- Folding handle to lift a dust bin, 0.33 kg when full, out of a robot vacuum. Allow for a 20 N tug.
- Datum: the pivot axis, which crosses the bin's lid.
- Two lugs on the lid, with inner faces 119.8 apart, hold steel pins 2 across that reach in to 109.8 apart.
- The bin lid's flat top lies 2.6 below the axis.
- Folded, the handle has 2.8 above the axis, and 34 to the side before it leaves the lid.
- Two or three fingers must pass under it when it stands up.
- It turns 180 degrees and should lie quietly while the robot drives.
- Dusty hands, now and then a rinse.
- 100,000 a year.

Folded, there are only 5.4 mm of height, so the handle is a flat bail, 4 thick, injection moulded in PC-ABS. It reaches 28 from the pivots. Upright, that leaves nearly 24 mm between bar and lid, over nearly the full width, for the fingers.

The crossbar is 7 deep in the direction of the pull. A 20 N tug at its middle gives 20 x 114 / 4 = 570 N mm, and 570 / 33 = 17 MPa, well within the material. The arms, 5 wide, mainly see tension.

The eyes round the pins are 5 across with 2.2 holes, a running fit, and 0.3 remains between handle and lug on each side. Two small feet under the bar rest on the lid, so the handle lies level and doesn't rattle through a wide gap. The mould parts in the middle plane, and two slides form the pin holes.

CAD program (CadQuery, mm):

```python
"""Bin handle. About its pivots, lying flat."""

import cadquery as cq

SIDES = (-1, 1)  # left, right
PIN_RUN = 2.2
BIN_WALL = 2.3
BIN_LID_Z = 62
BIN_TOP = BIN_LID_Z + BIN_WALL
HANDLE_Z, HANDLE_HALF, HANDLE_REACH, HANDLE_BAR = 66.9, 59.6, 28, 5


half, drop = HANDLE_HALF, HANDLE_Z - BIN_TOP
opening = (
    cq.Workplane("XY")
    .box(HANDLE_REACH - HANDLE_BAR - 2, 2 * (half - HANDLE_BAR), 4, centered=(False, True, True))
    .edges("|Z and >X")
    .fillet(5)
)
bail = (
    cq.Workplane("XY")
    .box(HANDLE_REACH, 2 * half, 4, centered=(False, True, True))
    .edges("|Z and >X")
    .fillet(10)
    .cut(opening)
)

pivot = cq.Workplane("XZ", origin=(0, half, 0)).circle(5 / 2).extrude(HANDLE_BAR)
stud = cq.Solid.makeCone(3.2 / 2, 3 / 2, drop - 1, cq.Vector(0, 0, -1), cq.Vector(0, 0, -1))
studs = (
    cq.Workplane("XY")
    .pushPoints([(HANDLE_REACH - 3.5, s * 40) for s in SIDES])
    .eachpoint(lambda loc: stud.moved(loc))
)
pin = cq.Workplane("XZ", origin=(0, half, 0)).circle(PIN_RUN / 2).extrude(2 * half)

handle = bail.union(pivot).union(pivot.mirror("XZ")).union(studs).cut(pin)

result = handle
```
